Design the insert through which a 7 mm mains cable enters a valve drive's housing. Datum: the cable's axis and the outside of the 2.2 mm rear wall; depth counts inward.

The wall's notch is 26.3 mm wide, has its floor 14.1 mm below the axis, and runs through the roof (top 16 mm above the axis) to depth 16.1. The cover, fitted last, presses a 3 mm foam pad round the roof notch with an edge 12 mm above the axis. A floor rib stands at depth 4.8. Seen from outside, the housing's side wall is 14.6 mm to the left of the axis. To the right, 14.9 to 17.2 mm from the axis and at depth 1.5 to 9, a hard stop on the cover ends 10.3 mm above the axis and keeps the insert from rising.

The cable clamp, 21.6 mm wide, 13 high and 7 long, ends at depth 4.7 and passes on every pull and twist. A rubber bend relief plugs in from outside: 12.5 mm neck, 3.5 mm long, 14.5 mm shoulder, nose 6 mm deep.

Pipes drip and live wires lie inside: IP54, no earth. 10,000 a year.

The relief's nose and the clamp lie one behind the other, so the outer face stands 6 + 0.2 + 2.3 = 8.5 mm outside the wall.

A pull on the cable draws the clamp against two side ribs. From there it passes through a flange to the inside of the housing's wall, and never to the wires. Ribs 0.2 mm above and below the clamp stop it twisting. The flange is 1.5 mm thick and ends at the floor rib, which leaves about 1 mm at the wall for a 1.5 mm sponge cord.

A shelf 10.1 mm above the axis carries the foam pad, which the cover's edge squeezes from 3 to 1.9 mm. A tongue above it fills the notch in the roof.

The relief's hole is 12 mm, so it grips the 12.5 mm neck, and a collar makes it 3.5 mm long.

The cap is moulded in flame-retardant PA6, which is tough and insulates. Walls are about 1.8 mm, but the tongue and the cap's top are 2.7 to 3.3 mm. Every face draws along the cable, so the tool needs no slides.

The model, in FreeCAD:

```python
"""Cable cap. Drawn with the cable's axis along z, the outer face at z = 0 and y up."""

import math

import FreeCAD as App
import Part
from FreeCAD import Vector

UNIT_X = -92.5
UNIT_L = 92
UNIT_WALL = 2.2
CORD_GAP = 1
CAP_X = (-147, -122.5)
CAP_W = 26
CAP_Z = (64, 95)
CABLE_Z = 78
CLAMP_X = -137.3
CLAMP_W = 7
JAW_H = 6.5
SHELF_Z = 88.1


def rect(x0, x1, y0, y1, z, radii=(0, 0)):
    """A rectangle's wire at height z; radii round its corners at y0 and at y1."""
    r0, r1 = radii
    corners = [(x0 + r0, y0 + r0, r0), (x1 - r0, y0 + r0, r0), (x1 - r1, y1 - r1, r1), (x0 + r1, y1 - r1, r1)]
    sides = [Vector(-1, 0, 0), Vector(0, -1, 0), Vector(1, 0, 0), Vector(0, 1, 0)]
    starts = [Vector(x, y, z) + sides[i] * r for i, (x, y, r) in enumerate(corners)]
    ends = [Vector(x, y, z) + sides[(i + 1) % 4] * r for i, (x, y, r) in enumerate(corners)]
    edges = []
    for i, (x, y, r) in enumerate(corners):
        if r:
            angle = (180, 270, 0, 90)[i]
            edges.append(Part.makeCircle(r, Vector(x, y, z), Vector(0, 0, 1), angle, angle + 90))
        edges.append(Part.makeLine(ends[i], starts[(i + 1) % 4]))
    return Part.Wire(edges)


def drafted(x0, x1, y0, y1, z0, z1, angle, radii=(0, 0)):
    """A rectangle extruded from z0 to z1; its sides lean in by angle on the way."""
    inset = abs(z1 - z0) * math.tan(math.radians(angle))
    start = rect(x0, x1, y0, y1, z0, radii)
    end = rect(x0 + inset, x1 - inset, y0 + inset, y1 - inset, z1, [r - inset if r else 0 for r in radii])
    return Part.makeLoft([start, end], True, True)


CAP_PART = UNIT_X - UNIT_L / 2 + UNIT_WALL + CORD_GAP + 0.1 - CAP_X[0]  # the cap's flange, from its outer face
SHELF_Y, GRIP_R, GRIP_L = (-14.8, 14.3), 6, 3.5

length, low, high, shelf, half = CAP_X[1] - CAP_X[0], CAP_Z[0] - CABLE_Z, CAP_Z[1] - CABLE_Z, SHELF_Z - CABLE_Z, CAP_W / 2

cap = drafted(-half, half, low, high, CAP_PART, 0, 0.6, (2.5, 2.5))
cap = cap.makeFillet(2, [e for e in cap.Edges if e.CenterOfMass.z < 0.01])
cap = cap.fuse(drafted(-half, half, high - 3, high, CAP_PART, length, 0.6, (0, 2.5)))
cap = cap.fuse(drafted(-half, half, shelf - 5, shelf - 1, CAP_PART, length, 0.6))
cap = cap.removeSplitter()
cap = cap.fuse(drafted(-half - 1.3, half + 1.3, low - 3.5, shelf - 1, CAP_PART, CAP_PART + 1.5, 1, (1, 1)))  # flange
cap = cap.removeSplitter()
cap = cap.fuse(drafted(SHELF_Y[0] - 2.5, SHELF_Y[1], shelf - 2, shelf, CAP_PART, length + 2, 0.5))  # shelf for the gasket and the cover's stop
cap = cap.removeSplitter()
for y0, y1, z in ((low + 1.8, shelf - 1.9, length), (shelf + 0.3, high - 3.3, CAP_PART)):
    cap = cap.cut(drafted(1.8 - half, half - 1.8, y0, y1, z, 2, 0.6, (1, 1)))

grip_r = GRIP_R + 1.5
grip_inset = (GRIP_L - 2) * math.tan(math.radians(1))
cap = cap.fuse(Part.makeCone(grip_r, grip_r - grip_inset, GRIP_L - 2, Vector(0, 0, 2)))  # seals the bend relief on the cable

ribs = [
    (4.3, 5.7, JAW_H + 0.2, shelf - 1, CAP_PART),
    (4.3, 5.7, low + 1, -JAW_H - 0.2, CAP_PART),
    (8.7, half - 1, -1.2, 1.2, CLAMP_X - CLAMP_W / 2 - CAP_X[0]),
]
for x0, x1, y0, y1, z in ribs:  # take the clamp's twist and pull
    rib = drafted(x0, x1, y0, y1, 2, z, 0.5)
    cap = cap.fuse(rib).fuse(rib.mirror(Vector(0, 0, 0), Vector(1, 0, 0)))
cap = cap.removeSplitter()
cap = cap.cut(Part.makeCylinder(GRIP_R, GRIP_L + 2, Vector(0, 0, -1)))

result = cap.removeSplitter()
Part.show(result)
```
